The hand of a vacuum wafer robot sits on this pulley, which turns on a fixed post. Heights are from the floor of a 50 mm round well in the forearm, on the wrist's axis.

- Two 12 x 21 x 5 mm bearings, at 4 to 9 mm and 13.5 to 18.5 mm; their outer rings turn. A 14.8 mm collar stands between the inner rings.
- The post's foot: 26 mm across, up to 3.5 mm high.
- Belt: AT3, 10 mm wide, mid-height 6.85 mm, from a 24-tooth pulley; ratio 2:1; pull up to 485 N, the belt's limit.
- A separate belt flange below the teeth: 30 mm bore, 1.2 mm thick, four vented M2 screws on a 37 mm circle.
- The forearm's cover has a 42 mm hole, from 12.6 to 14.5 mm.
- The hand plate lies at 15.5 mm: 26 mm bore, four vented M3 screws on a 34 mm circle.
- Payload: 10 N, 250 mm out.
- 100 a year.

One piece carries teeth, both bearings and the hand's seat, so all of them share an axis. It is turned from toothed 6061 bar with 48 teeth, then drilled and hard anodised. The bearing seats, spigot, pilot and threads are masked: a coat of 0.025 mm would raise the press on each bearing from 0.015 to 0.04 mm.

The teeth are kept over 10.3 mm only. Above them the bar is turned down to a 41 mm neck, which passes the cover with 0.5 mm all round and holds the M3 threads, 7 mm deep. A 26 mm spigot centres the hand plate. Below, a 30 mm pilot takes the belt flange.

The payload tips the joint with 2.5 N m. Over 9.5 mm between bearing centres that is about 260 N a bearing, besides the belt's pull. Both seats are bored 0.015 mm under 21 for a press fit. The rib between them is 4.5 mm thick with an 18.5 mm bore: it supports both outer rings and clears the collar.

A 27 mm recess at the bottom fits over the post's foot, so the lower bearing can sit inside the teeth.

CAD program (build123d, mm):

```python
"""Wrist pulley. Its underside is z = 0, 0.5 mm above the well's floor; in the constants' heights, that floor is at 403.5."""

import math
from build123d import *

PITCH = {2: 0.4, 2.5: 0.45, 3: 0.5, 4: 0.7, 5: 0.8, 6: 1, 8: 1.25}
SLIP = 0.03
BEARING_PRESS = 0.015
LEAD_IN, EDGE = 0.5, 0.3
DRILL_POINT = 140
PROFILES = {"5GT": (5, 0.57, 1.97, 0.5), "3GT": (3, 0.38, 1.17, 0.25), "AT3": (3, 0.2, 1, 0.15)}  # low-backlash forms: pitch, pitch line over the tips, groove depth, tip radius
GT_GROOVE_R, GT_FLARE, AT_GROOVE_W, AT_FLARE = {"5GT": 1.44, "3GT": 0.85}, 12, 1.5, 25
LARGE_TEETH = 48
SLIM_BEARING = (12, 21, 5)
FOREARM_FLANGE_Z = 404
FOREARM_FLANGE = 1.2
FOREARM_TEETH_W = 10.3
WRIST_FLANGE_BORE = 30
WRIST_FLANGE_SCREW_R = 18.5
FOREARM_TEETH_Z = FOREARM_FLANGE_Z + FOREARM_FLANGE
WRIST_FOOT_D = 26
WRIST_BEARING_Z = (407.5, 417)
WRIST_NECK_D = 41
WRIST_SPIGOT_D = 26
WRIST_PULLEY_TOP = 422
WRIST_PLATE_SCREW_R = 17
WRIST_Z = 419


def polar(r, angle):
    return r * math.cos(math.radians(angle)), r * math.sin(math.radians(angle))


def circle_of(r, count, start=0):
    return [polar(r, start + k * 360 / count) for k in range(count)]


def above(z, points=((0, 0),)):
    """Holes or screws that enter a face from above."""
    return [Pos(x, y, z) for x, y in points]


def below(z, points=((0, 0),)):
    return [Pos(x, y, z) * Rot(180, 0, 0) for x, y in points]


def tip_r(teeth, profile):
    pitch, cord = PROFILES[profile][:2]
    return teeth * pitch / (2 * math.pi) - cord


WRIST_FLANGE_SCREWS = circle_of(WRIST_FLANGE_SCREW_R, 4, 45)
WRIST_SCREWS = circle_of(WRIST_PLATE_SCREW_R, 4)


def point_of(d):
    return d / 2 / math.tan(math.radians(DRILL_POINT / 2))


class Bored(BasePartObject):
    """A hole of revolution, given as (diameter, depth) from its mouth inward."""

    def __init__(self, *steps):
        points = [(0, 0), *steps] + [(0, steps[-1][1])] * bool(steps[-1][0])
        face = Face(Wire.make_polygon([(d / 2, 0, -z) for d, z in points]))
        super().__init__(part=Solid.revolve(face, 360, Axis.Z), mode=Mode.SUBTRACT)


class Tapped(Bored):
    """A blind thread, drilled three pitches deeper."""

    def __init__(self, d, depth):
        core, end = d - PITCH[d], depth + 3 * PITCH[d]
        super().__init__((d, 0), (d, depth), (core, depth), (core, end), (0, end + point_of(core)))


class Seat(Bored):
    """A bore with a lead-in at its mouth."""

    def __init__(self, d, depth, lead=LEAD_IN):
        super().__init__((d + 2 * lead, 0), (d, lead), (d, depth))


def section(points, datum=0):
    """The half section of a turned piece from (diameter, height) or (diameter, height, chamfer)."""
    at, outline = [Vector(p[0] / 2, p[1] - datum) for p in points], []
    for k, p in enumerate(points):
        sides = (at[k - 1], at[(k + 1) % len(at)])
        outline += [at[k] + (side - at[k]).normalized() * p[2] for side in sides] if len(p) > 2 else [at[k]]
    with BuildSketch(Plane.XZ) as half:
        Polygon(*outline, align=None)
    return half.sketch


def toothed_bar(teeth, profile, z=0, bore=0):
    """The section of pulley stock: grooves with flared flanks and rounded tips, whose bottom is round (GT) or flat (AT)."""
    tip, (depth, rounding), radius = tip_r(teeth, profile), PROFILES[profile][2:], GT_GROOVE_R.get(profile, 0)
    (x, y), (dx, dy) = (polar(radius, 90 + GT_FLARE), polar(depth, GT_FLARE)) if radius else ((0, AT_GROOVE_W / 2), polar(1.2 * depth, AT_FLARE))
    with BuildSketch(Plane.XY.offset(z)) as bar:
        Circle(tip)
        with PolarLocations(tip - depth + radius, teeth, 180 / teeth):
            if radius:
                Circle(radius, mode=Mode.SUBTRACT)
            Polygon((x, -y), (x + dx, -y - dy), (x + dx, y + dy), (x, y), align=None, mode=Mode.SUBTRACT)
        fillet(bar.vertices().filter_by(lambda v: math.hypot(v.X, v.Y) > tip - 0.01), rounding)
        if bore:
            Circle(bore / 2, mode=Mode.SUBTRACT)
    return bar.sketch


seat, spigot, pilot, room = SLIM_BEARING[1] - BEARING_PRESS, WRIST_SPIGOT_D - SLIP, WRIST_FLANGE_BORE - SLIP, WRIST_FOOT_D + 1
low, rib = FOREARM_FLANGE_Z, WRIST_BEARING_Z[0] + SLIM_BEARING[2]
with BuildPart() as pulley:
    extrude(toothed_bar(LARGE_TEETH, "AT3", FOREARM_FLANGE, WRIST_FLANGE_BORE), FOREARM_TEETH_W)
    revolve(section([
        (room, low, EDGE), (pilot, low, EDGE), (pilot, FOREARM_TEETH_Z), (WRIST_NECK_D, FOREARM_TEETH_Z), (WRIST_NECK_D, WRIST_Z, EDGE), (spigot, WRIST_Z),
        (spigot, WRIST_PULLEY_TOP, LEAD_IN), (seat, WRIST_PULLEY_TOP, LEAD_IN), (seat, WRIST_BEARING_Z[1]), (18.5, WRIST_BEARING_Z[1]), (18.5, rib), (seat, rib),
        (seat, WRIST_BEARING_Z[0], LEAD_IN), (room, WRIST_BEARING_Z[0])], low), Axis.Z)
    with Locations(above(WRIST_Z - low, WRIST_SCREWS)):
        Tapped(3, 7)
    with Locations(below(FOREARM_FLANGE, WRIST_FLANGE_SCREWS)):
        Tapped(2, 5.5)
        Seat(2, 1, EDGE)

result = pulley.part
```
